Each sloping tail panel of a drone has two thin formed skins that meet at the leading edge. On their own they have only their 0.8 mm edges to glue, so they need something solid behind the seam.

Measure aft from the leading edge, in mm. The section is symmetric and the same along the whole panel, which is 390 long. The skins' outer faces stand about 2.9 either side of the middle plane at 1.8 aft, 4.5 at 4.5 aft, and 6.4 at 10 aft. Four ribs begin at 10.1 aft. At both ends a hollow spigot from the neighbouring part enters the panel by 8.

Knocks in handling and grass at landing are the worst that it meets. It sits far behind the centre of gravity, so every gram counts. Two panels per aircraft: 200 pieces a year.

A constant section and a straight run suit sawn wood. Spruce is light and stiff and takes glue well, and a bevelled strip only has to be cut to length, so there is no tool to pay for.

The section has six corners, at 1.8, 4.5 and 10 mm behind the leading edge. Its flats follow the skins' inner curve closely enough for the glue to fill the rest, with 0.15 mm at the corners. It grows from about 3.3 mm high in front to 10.8 at the back, and gives each skin a bond some 9 mm wide instead of a bare edge.

The flat back stops 0.1 mm short of the ribs, which are glued to it, so a knock on the nose passes into them.

It is 372 mm long. That is the panel less 8 mm for each spigot and 1 mm of clearance at each end. One strip weighs about 10 g.

The model, in build123d:

```python
"""Tail nose strip."""

import math
from build123d import *

GLUE = 0.15  # bond line where a piece seats in a skin
THICKNESS = 0.12
TE_HALF = 0.6
TAIL_LE = 686
TAIL_CHORD = 164
TAIL_SKIN = 0.8
TAIL_PANEL = 390
SPIGOT = 8
NOSE_STRIP = (1.8, 4.5, 10)  # corners of the spruce strip that both skins are bonded to, aft of the leading edge


def naca(t):
    """Height of the four-digit section, 1 at its thickest, at the chord fraction t squared."""
    return 10 * (0.2969 * t - 0.126 * t ** 2 - 0.3516 * t ** 4 + 0.2843 * t ** 6 - 0.1036 * t ** 8)


def foil_point(plan, x, t, side, inset):
    """(y, height) on one side of the section that plan gives at x, moved in by inset square to the surface."""
    def outside(x, t):
        le, te, top, bottom = plan(x)
        return le + (te - le) * t * t, (top if side > 0 else bottom) * naca(t) + TE_HALF * t * t
    (y, z), (y0, z0), (y1, z1), (y2, z2) = outside(x, t), outside(x, t - 1e-4), outside(x, t + 1e-4), outside(x - 0.01, t)
    ny, nz = (v / math.hypot(y1 - y0, z1 - z0) for v in (z1 - z0, y0 - y1))
    depth = inset * math.hypot(1, (ny * (y2 - y) + nz * (z2 - z)) / 0.01)
    return y + ny * depth, z + nz * depth


def crossing(f, a, b):
    """Where f changes from negative at a to positive at b."""
    for _ in range(40):
        a, b = (a, (a + b) / 2) if f((a + b) / 2) > 0 else ((a + b) / 2, b)
    return b


def tail_plan(x):
    return TAIL_LE, TAIL_LE + TAIL_CHORD, TAIL_CHORD * THICKNESS / 2, TAIL_CHORD * THICKNESS / 2


def nose_strip_section():
    """The corners of the tail's nose strip, from the leading edge."""
    def height(aft):
        return foil_point(tail_plan, 0, crossing(lambda t: foil_point(tail_plan, 0, t, 1, TAIL_SKIN + GLUE)[0] - TAIL_LE - aft, 0.01, 0.5), 1, TAIL_SKIN + GLUE)[1]
    return [(aft, round(side * height(aft), 2)) for side in (-1, 1) for aft in NOSE_STRIP[::-side]]


NOSE_STRIP_L = TAIL_PANEL - 2 * (SPIGOT + 1)

with BuildPart() as strip:
    with BuildSketch(Plane.YZ):
        Polygon(*nose_strip_section(), align=None)
    extrude(amount=NOSE_STRIP_L / 2, both=True)

result = strip.part
```
